We need the lower rear wall of a server, right of the power supplies. Datum: centreline (y left), chassis underside (z up), rear plane; mm.
- Chassis floor: top at z 1.0. Right wall's inner face y -215.5, with a top rim that reaches in to y -205.5; supply cage starts at y 71.5.
- Two network cards slide in from behind, centred at y 9 and -168. Each is 76 wide, from z 4.2 to 17.3. Their faceplates seat on the rear plane, each with an M3 screw 44 left of the card's centre, z 11.
- Openings for board sockets: 14.6 x 11.4 at y -45, z 12.7; 14.6 x 7.8 at y -70 and -92, z 10.9.
- A drive module weighing well under a kilogram rests at z 21.4, held by an M3 screw from above at y -30, 6.5 ahead of the rear plane.
- Two cages for expansion cards also stand at z 21.4, their rear walls 10 ahead of the rear plane, from y -200 to -92.8 and from y -13.3 to 57.2.

Warm air should also get out here. It is fixed for life; 100,000 a year.

The wall must also be a shelf, so I fold a channel: a foot on the floor for spot welds, the face, and a top flange at z 21.4 for the drive module and the card cages. It is 0.8 mm galvanised DX51D, pierced, tapped and folded in one die, with inside radii of one thickness.

It runs from y -214.3 to 70.9 and stops short of both neighbours, so it slides in from behind without fitting; the right wall's rim bars the way from above. Card openings are 77.2 mm wide and reach from z 3.9 to 17.8, which leaves 0.6 mm at each side of a card and keeps the holes clear of the folds.

The three screws can't hold in 0.8 mm of sheet. Each gets a collar drawn 1 mm inward or downward and tapped M3, so the outer faces stay flat. That makes three and a half threads, enough for a faceplate but not for a heavy hand. The free patches of the face carry fifteen vents of 4 x 3.6 mm.

CAD program (CadQuery, mm):

```python
"""Rear frame. x runs rearward and is 772 at the rear plane; y and z are the brief's."""

import cadquery as cq

FLOOR, SHEET = 1.0, 0.8
HALF = 216.5
REAR = 772
INSIDE = HALF - FLOOR
COLLAR_H = 1.0
BOARD_Z = 5
BOARD_T = 2.4
DECK = BOARD_Z + BOARD_T
PSU_W = 70
PSUS = (179.3, 107.7)
PSU_GAP = 0.4
PSU_WALL = PSUS[1] - PSU_W / 2 - PSU_GAP - SHEET / 2
OCPS = (9, -168)
OCP_W = 76
OCP_SCREW = (44, 11)
SHELF = DECK + 14  # top of the rear frame
PORTS = {"RJ45": -45, "USB 1": -70, "USB 2": -92}
BOOT_SCREW = (765.5, -30)


# Sheet with square bends; the inner radius is one thickness.
y0, y1 = -INSIDE + 1.2, PSU_WALL - 1
frame = (
    cq.Workplane("XZ", origin=(0, y0, 0))
    .moveTo(761, FLOOR)
    .lineTo(REAR - 2 * SHEET, FLOOR)
    .tangentArcPoint((2 * SHEET, 2 * SHEET))
    .lineTo(REAR, SHELF - 2 * SHEET)
    .tangentArcPoint((-2 * SHEET, 2 * SHEET))
    .lineTo(759, SHELF)
    .lineTo(759, SHELF - SHEET)
    .lineTo(REAR - 2 * SHEET, SHELF - SHEET)
    .tangentArcPoint((SHEET, -SHEET))
    .lineTo(REAR - SHEET, FLOOR + 2 * SHEET)
    .tangentArcPoint((-SHEET, -SHEET))
    .lineTo(761, FLOOR + SHEET)
    .close()
    .extrude(y0 - y1)
)

rear = cq.Workplane("YZ", origin=(REAR, 0, 0))
ocps = rear.pushPoints([(y, (3.9 + 17.8) / 2) for y in OCPS]).rect(OCP_W + 1.2, 17.8 - 3.9).extrude(-SHEET)
rj45 = rear.center(PORTS["RJ45"], DECK + 5.3).rect(14.6, 11.4).extrude(-SHEET)
usbs = rear.pushPoints([(PORTS[k], DECK + 3.5) for k in ("USB 1", "USB 2")]).rect(14.6, 7.8).extrude(-SHEET)
cells = [(y + 5.4 * i, 6.5 + 4.8 * j) for y, count in ((-114, 3), (60, 2)) for i in range(count) for j in range(3)]
vents = rear.pushPoints(cells).rect(4, 3.6).extrude(-SHEET)
frame = frame.cut(ocps).cut(rj45).cut(usbs).cut(vents)

# Drawn collars, tapped M3: three and a half threads, which is all that thin sheet gives.
ocp_screws = [(y + OCP_SCREW[0], OCP_SCREW[1]) for y in OCPS]
for plane, origin, centres in (
    ("YZ", (REAR, 0, 0), ocp_screws),
    ("XY", (0, 0, SHELF), [BOOT_SCREW]),
):
    face = cq.Workplane(plane, origin=origin)
    collars = face.workplane(offset=-SHEET).pushPoints(centres).circle((3 + SHEET) / 2).extrude(-COLLAR_H)
    holes = face.pushPoints(centres).circle(3 / 2).extrude(-SHEET - COLLAR_H)
    frame = frame.union(collars).cut(holes)

result = frame
```
